A push rod moves each tail surface of a sailplane drone through this lever. Take the hinge line as datum, on the surface's flat upper face, with z measured down through the surface. The lever is glued to the glass skin of the curved lower face, 0.25 mm thick over foam, which lies at z 8.3 at 5 mm behind the hinge, 7.1 at 13.5 mm and 5.7 at 22 mm. The rod's spring fork has a 2 mm pin and a gap of 2.2 mm. The pin belongs 22 mm from the hinge, at z 21.9 and 2 mm behind it. The surface swings 25 degrees each way. While it is level, the servo pushes with 25 N rated and 68 N at its peak. With it fully up the servo's arm leans 43 degrees, so the same torques give 39 and 106 N, along a rod that lies 27 degrees to the flat face. The lever stands in the open airflow, in sun and rain. Eighty a year.

The skin is a weak place: up to 106 N acts about 15 above a thin facing on foam. So the lever stands on a broad oval foot, about 16 long and 19 wide where it meets the surface, and its underside is cut to the surface's curve. The surface thins outward, so the glue line grows from nothing at the foot's inner end to 0.2 at its outer end. At 106 N the foot's edge pulls on the foam with about 4 MPa, which is near what dense foam bears, so one lever must first be pulled to that load on a spare surface.

From there it narrows as a leaning cone towards the pin, which lies well forward of the foot's middle. The top is a blade 2 thick, which leaves the fork 0.1 a side. Just above the cone the blade is 6.3 long, and with the surface level 68 N at 3.4 gives 17.5 MPa. Nylon PA12 takes about 48, and at the rated push the stress is only 6.

With the surface fully up, the 106 N split into 95 N across the blade and 49 N along it, 1.9 off its middle. That makes about 420 N mm and, with the direct pull, 35 MPa; the rated push gives 13. This case sets the blade's length: at 4.3 long it would bear 70 MPa and could break at the servo's peak. So the blade covers the cone's top, which is 6 long, and runs a little past it at both ends.

The shape would need a split mould. At eighty a year sintering is cheaper and makes the curved foot for nothing. Sintered holes come out small and rough, so the pin's hole is drilled to fit. The lever is painted before the hole is drilled, except on its foot. The blade's sides are first rubbed down to 2, since rough sintering and thick paint would take up the fork's 0.1. Against the sun they get one thin coat of about 0.03, which leaves the fork 0.07 a side.

The model, in CadQuery:

```python
"""Ruddervator horn. x runs forward from the hinge line and z down from the flat upper face, so the surface's top in this program is its lower face."""

import math
import cadquery as cq

EDGE = 1.0  # trailing edge
HINGE_GAP = 0.5
ARM_Y = 20
HORN_THICK = 2
PIN_HOLE = 2.03
TAIL_HINGE = 2173
TAIL_PLANFORM = [(0, 2047, 2223), (190, 2055.5, 2218.5), (290, 2062, 2216), (390, 2071.5, 2211.5), (480, 2085, 2205), (530, 2097, 2200),
                 (560, 2110, 2195.5), (580, 2124, 2192), (595, 2142, 2189), (603, 2160, 2187)]
TAIL_HALF = 8
TAIL_TAPER = 0.005
TAIL_KNEE = 36
TAIL_SLOPE = 0.09
TAIL_BAY_Y = 105
TAIL_HORN = 22
TAIL_BEVEL = 30
HORN_CONE, HORN_TIP = [(4, -13.5, 9, 11), (11.5, -8.5, 6.5, 7), (18.5, -3.8, 3, 2)], 3.5  # z, x, half length and half width; the blade above its pin


def tan(degrees):
    return math.tan(math.radians(degrees))


def slant(slope):
    return math.degrees(math.atan(slope))


def polar(r, degrees):
    """x, z of a point that leans forward from upright."""
    return r * math.sin(math.radians(degrees)), r * math.cos(math.radians(degrees))


def faired(rows, at):
    """A table's values at a place, on fair curves through its rows."""
    def slope(k, i):
        m = min(max(k, 1), len(rows) - 2)
        a, b, c = rows[m - 1:m + 2]
        p, q = (b[i] - a[i]) / (b[0] - a[0]), (c[i] - b[i]) / (c[0] - b[0])
        return p + (q - p) * (2 * rows[k][0] - a[0] - b[0]) / (c[0] - a[0])

    k = min(max(sum(r[0] <= at for r in rows) - 1, 0), len(rows) - 2)
    h = rows[k + 1][0] - rows[k][0]
    t = (at - rows[k][0]) / h
    return [(1 - t) ** 2 * ((1 + 2 * t) * rows[k][i] + t * h * slope(k, i)) + t * t * ((3 - 2 * t) * rows[k + 1][i] + (t - 1) * h * slope(k + 1, i))
            for i in range(1, len(rows[0]))]


def surface_top(y):
    """Bezier of the surface's top, nose to trailing edge, as x, z."""
    thick, tail = 2 * tail_half(0, y), TAIL_HINGE - faired(TAIL_PLANFORM, y)[1]
    nose = -HINGE_GAP - (thick - EDGE) * tan(TAIL_BEVEL)
    return [(nose, thick), ((nose + tail) / 2, 0.58 * thick + EDGE / 2), (tail, EDGE)]


def make_ruddervator_horn():
    """A cone on a broad oval foot, bonded onto the facing. It narrows to a pointed blade for the clevis."""
    x, z = polar(TAIL_HORN, -slant(TAIL_SLOPE))
    neck, middle, long, _ = HORN_CONE[-1]
    top = surface_top(TAIL_BAY_Y + ARM_Y - HORN_CONE[0][3])

    cone = cq.Workplane("XY")
    for high, at, a, b in HORN_CONE:
        cone = cone.copyWorkplane(cq.Workplane("XY", origin=(at, 0, high))).ellipse(a, b)
    cone = cone.loft()

    surface = (
        cq.Workplane("XZ")
        .moveTo(*top[0])
        .bezier(top[1:], includeCurrent=True)
        .lineTo(top[-1][0], 0)
        .lineTo(0, 0)
        .lineTo(0, top[0][1])
        .close()
        .extrude(HORN_CONE[0][3] + 1, both=True)
    )

    side = cq.Workplane("XZ", origin=(0, HORN_THICK / 2, 0))
    # the blade's root covers the cone's top, for the servo's peak with the surface fully up
    blade = (
        side.polyline([(middle - long - 1.5, neck - 2), (middle + long - 0.5, neck - 2), (x + 2.2, z),
                       (x + 0.6, z + HORN_TIP), (x - 0.6, z + HORN_TIP), (x - 2.4, z + 0.8)])
        .close()
        .extrude(HORN_THICK)
        .union(side.moveTo(x, z).circle(2.3).extrude(HORN_THICK))
        .cut(side.moveTo(x, z).circle(PIN_HOLE / 2).extrude(HORN_THICK))
    )
    return cone.cut(surface).union(blade)


def tail_half(x, y):
    """Half the thickness behind the nose: level back to the knee, then a flat facet to the hinge."""
    return TAIL_HALF - TAIL_TAPER * y - TAIL_SLOPE * max(TAIL_KNEE - x, 0)


result = make_ruddervator_horn()
```
